- Joins the right rear arm's hinge to the body of a folding quadcopter. Datum: centre of the hinge's seat face; X forward, Y left, Z up.
- The hinge axis is level and points outward, 58.5° to the right of forward.
- Body: three posts with holes for 2 mm screws at (-6.9, 19.7), (4.1, 16.9) and (2.6, 24.7), ending at Z +1.
- On the seat: a cam foot, hexagonal, 6.8 across flats and 1.7 long, with its level rear corner cut 3.1 from the axis; behind it a 3.9 mm pin with an M3 end, held by a 4 mm long heat-set insert.
- The arm swings 180° underneath. Its 90° stop lug, level and in front when folded, runs at radii 4.8 to 7 and must be stopped at both ends.
- A belly wall 1.8 mm inboard of the seat has a 14.7 mm mouth, open at the top, to be closed within 1 mm a side.
- Rotor lift: 2.7 N, 110 mm from the hinge.
- Outdoors, dry; 60,000 a year.

Lift on a long arm bends this part where it leaves the body, so stiffness decides its shape. I mould it in PA6-GF30, parted through the hinge's axis, with one slide along that axis for the cam's socket and the insert's hole.

A 2 mm plate takes the three screws. A rib 3.2 mm thick and 11 mm high crosses it and flares into the neck. The moment there is about 2.7 x 115 = 310 N·mm. The rib alone has a section modulus of 65 mm³, which gives about 5 MPa.

The neck is 9.2 mm across and 9 mm long, enough to surround the 7 mm deep socket and insert hole. It widens to a 14.5 mm seat, whose square upper shoulders close the belly's mouth. The socket copies the foot's cut corner, so the cam goes in one way only. A 90° lug at the top of the seat meets the arm's lug after 180°, and lift presses the open arm against it.

The part in build123d (millimetres):

```python
"""Hinge carrier right, drawn where it stands in the craft: the centre of its seat face, the brief's datum, is at (-73.1, -27.9, 26.4). The left carrier is built first, then mirrored."""

import functools
import math
from build123d import *

WALL = 1.5
SHELF_Z = 40.5
CARRIER_SCREWS = [(-80, 8.2), (-69, 11), (-70.5, 3.2)]
CLEAR = {1.4: 1.6, 1.6: 1.8, 1.7: 1.9, 2: 2.2}
BARREL_D = 14.5
LUG_H = 2.2
LUG_R = 4.8
CAM_HEX = 6.8
CAM_FLAT = 3.1
PIN_SUNK = 2.2
INSERT_D = 4
INSERT_HOLE = 4.8
FRONT_HINGE = (40, 31)
FRONT_Z = 50.5
FRONT_FOLD = 177.5
FRONT_SWING = 120
REAR_HINGE = (-70, 33)
REAR_FOLD = -1.5
REAR_SKEW = 60
REAR_SWING = 180
REAR_SEAT = -6
EAR_T = 1.6
NECK_D = 9.2
NECK_L = 9
CARRIER_RIB, CARRIER_RIB_Z = (-75.4, 3.2, 24.5), (-5, 6)  # the rib's x, its thickness and the y near which it ends, just short of the neck's widening; its reach below and above the plate's middle
POD_TOP = 5
MOTOR_H = 13
HUB_H = 8.4
REAR_Z = POD_TOP + MOTOR_H + HUB_H  # folded, the craft lies on its rear hubs and tail feet
SIDES = (1, -1)
CUT = Mode.SUBTRACT


def polar(r, angle):
    return r * math.cos(math.radians(angle)), r * math.sin(math.radians(angle))


def box(x0, x1, y0, y1, r=0):
    (x0, x1), (y0, y1) = sorted((x0, x1)), sorted((y0, y1))
    return [(x1, y0, r), (x1, y1, r), (x0, y1, r), (x0, y0, r)]


def rect(length, width, r=0, x=0, y=0):
    return box(x - length / 2, x + length / 2, y - width / 2, y + width / 2, r)


def corners(points):
    """Each corner of an anticlockwise outline: its place, the ways in and out, its turn and its radius."""
    flat = [Vector(x, y) for x, y, _ in points]
    for k, here in enumerate(flat):
        into, out = (here - flat[k - 1]).normalized(), (flat[(k + 1) % len(flat)] - here).normalized()
        yield here, into, out, math.atan2(into.cross(out).Z, into.dot(out)), points[k][2]


def inset(points, d):
    moved = []
    for here, into, out, turn, r in corners(points):
        p = here + Vector(0, 0, 1).cross(into + out).normalized() * (d / math.cos(turn / 2))
        moved.append((p.X, p.Y, r and max(r - math.copysign(1, turn) * d, 0.3)))
    return moved


def outline(points, z=0, on=Plane.XY):
    """The sketch of an outline with round corners."""
    ends, edges = [], []
    for here, into, out, turn, r in corners(points):
        reach = r * math.tan(abs(turn) / 2)
        ends.append((here - into * reach, here + out * reach, into))
    for k, (start, end, into) in enumerate(ends):
        if (start - ends[k - 1][1]).length > 1e-6:
            edges.append(Edge.make_line(ends[k - 1][1], start))
        if (end - start).length > 1e-6:
            edges.append(Edge.make_tangent_arc(start, into, end))
    return on.offset(z).location * Face(Wire(edges))


def sector(r0, r1, middle, span, z, on=Plane.XY):
    inner, outer = ([polar(r, middle + k * span / 2) for k in (-1, 0, 1)] for r in (r0, r1))
    edges = [Edge.make_line(inner[0], outer[0]), Edge.make_three_point_arc(*outer), Edge.make_line(outer[2], inner[2]), Edge.make_three_point_arc(*inner[::-1])]
    return on.offset(z).location * Face(Wire(edges))


def hexagon(across):
    return [(*polar(across / math.sqrt(3), 60 * k), 0) for k in range(6)]


def pad(points, z0, z1, draft=1, on=Plane.XY, mode=Mode.ADD):
    """An outline raised from z0 to z1, narrowing by its draft."""
    if draft:
        loft([outline(points, z0, on), outline(inset(points, abs(z1 - z0) * math.tan(math.radians(draft))), z1, on)], ruled=True, mode=mode)
    else:
        extrude(outline(points, z0, on), amount=z1 - z0, dir=on.z_dir, mode=mode)


def posts(spots, z0, z1, d, draft=0.75, on=Plane.XY, mode=Mode.ADD):
    """Round posts rooted at z0, d across at their free end z1."""
    root, h = d / 2 + abs(z1 - z0) * math.tan(math.radians(draft)), abs(z1 - z0)
    with Locations(*(on.location * Pos(x, y, (z0 + z1) / 2) for x, y in spots)):
        Cone(*((root, d / 2) if z1 > z0 else (d / 2, root)), h, mode=mode) if draft else Cylinder(d / 2, h, mode=mode)


def holes(spots, z0, z1, d, draft=0, on=Plane.XY):
    posts(spots, z0, z1, d, draft, on, CUT)


def turned(profile, on=Plane.XY, mode=Mode.ADD):
    """A profile of radius, height and corner radius, revolved about the normal of its plane."""
    side = Plane(on.origin, x_dir=on.x_dir, z_dir=-on.y_dir)
    revolve(outline([(*p, 0)[:3] for p in profile], on=side), Axis(on.origin, on.z_dir), mode=mode)


HERE = [(0, 0)]


def front_arm(side):
    return Pos(FRONT_HINGE[0], side * FRONT_HINGE[1], FRONT_Z) * Rot(Z=side * FRONT_FOLD)


def rear_arm(side):
    """Folded, a rear arm lies upside down."""
    return Pos(REAR_HINGE[0], side * REAR_HINGE[1], REAR_Z) * Rot(Z=side * REAR_FOLD) * Rot(X=180)


def rear_seat(side=1):
    """The face of a rear hinge's seat, as the arm sees it."""
    axis = Vector(*polar(1, -side * REAR_SKEW))
    return Plane(axis * REAR_SEAT, x_dir=polar(1, side * (90 - REAR_SKEW)), z_dir=axis)


FRONT_SEAT = Plane.XY.offset(SHELF_Z + WALL - FRONT_Z)
HINGES = [*(front_arm(s) * FRONT_SEAT.location for s in SIDES), *(rear_arm(s) * rear_seat(s).location for s in SIDES)]
SWINGS, FOLD_WAYS = [FRONT_SWING] * 2 + [REAR_SWING] * 2, (-1, 1, 1, -1)
KEY_TURNS = [90 * s for s in SIDES * 2]
CAM_TURNS = [key + way * swing / 2 + 180 * (swing == FRONT_SWING) for key, way, swing in zip(KEY_TURNS, FOLD_WAYS, SWINGS)]  # each fixed cam's turn about its hinge, in degrees


def seat_lug(on, lug_at, swing):
    """The shoulder that stops an arm at both ends of its swing."""
    extrude(sector(LUG_R, BARREL_D / 2 - 0.1, lug_at, 180 - swing / 2, 0, on), amount=LUG_H, dir=on.z_dir)


def cam_foot(play=0):
    """A hexagon with one corner cut off, so that it fits one way only."""
    (tip, _, _), (x, y, _), *others = hexagon(CAM_HEX + play)
    flat = CAM_FLAT + play / 2
    half = y * (tip - flat) / (tip - x)
    return [(flat, -half, 0), (flat, half, 0), (x, y, 0), *others]


def seat_socket(k):
    """The socket for the fixed cam's foot, and the insert's hole in its floor."""
    on = Plane(HINGES[k] * Rot(Z=CAM_TURNS[k]))
    pad(cam_foot(0.06), 0, -PIN_SUNK, 0, on)
    posts(HERE, -PIN_SUNK, -PIN_SUNK - INSERT_HOLE, INSERT_D - 0.09, 0.55, on)


@functools.cache
def make_hinge_carrier_left():
    seat = Plane(HINGES[2])
    x, thick, end = CARRIER_RIB
    with BuildPart() as socket:
        seat_socket(2)
    with BuildPart() as carrier:
        turned([(0, -NECK_L), (NECK_D / 2 - 0.2, -NECK_L, 1), (NECK_D / 2, -2.5 * EAR_T), (BARREL_D / 2, -EAR_T, 0.5), (BARREL_D / 2, 0), (0, 0)], seat)
        pad([(-66, 0.2, 2), (-66, 14, 2), (-73.4, 17.5, 2.5), (-71.6, 22.6, 0), (-80.6, 23.2, 0), (-82.8, 17, 6), (-82.8, 0.2, 2)], REAR_Z - 1, REAR_Z + 1, 0)
        for z in CARRIER_RIB_Z:  # the rib flares into the neck, and ends just short of where the neck widens
            pad([(x + thick / 2, 0.2, 0), (x + thick / 2, end - 1, 0), (x - thick / 2 - 1.6, end + 1.4, 0), (x - thick / 2 - 1.6, end - 5, 4), (x - thick / 2, end - 10, 8), (x - thick / 2, 0.2, 0)], REAR_Z, REAR_Z + z)
        seat_lug(seat, 270, REAR_SWING)
        pad(rect(BARREL_D - 0.2, EAR_T - 0.3, 0.3, 0, EAR_T / 2), 0, BARREL_D / 2 - 0.1, 0.6, Plane(seat.origin, x_dir=seat.z_dir.cross(Vector(0, 0, -1)), z_dir=(0, 0, 1)))  # the seat's square shoulders close the belly's mouth
        add(socket.part, mode=CUT)
        holes(CARRIER_SCREWS, REAR_Z - 2, REAR_Z + 2, CLEAR[2])
    return carrier.part


piece = make_hinge_carrier_left()

with BuildPart() as twin:
    add(piece)
    mirror(about=Plane.XZ, mode=Mode.REPLACE)

result = twin.part
```
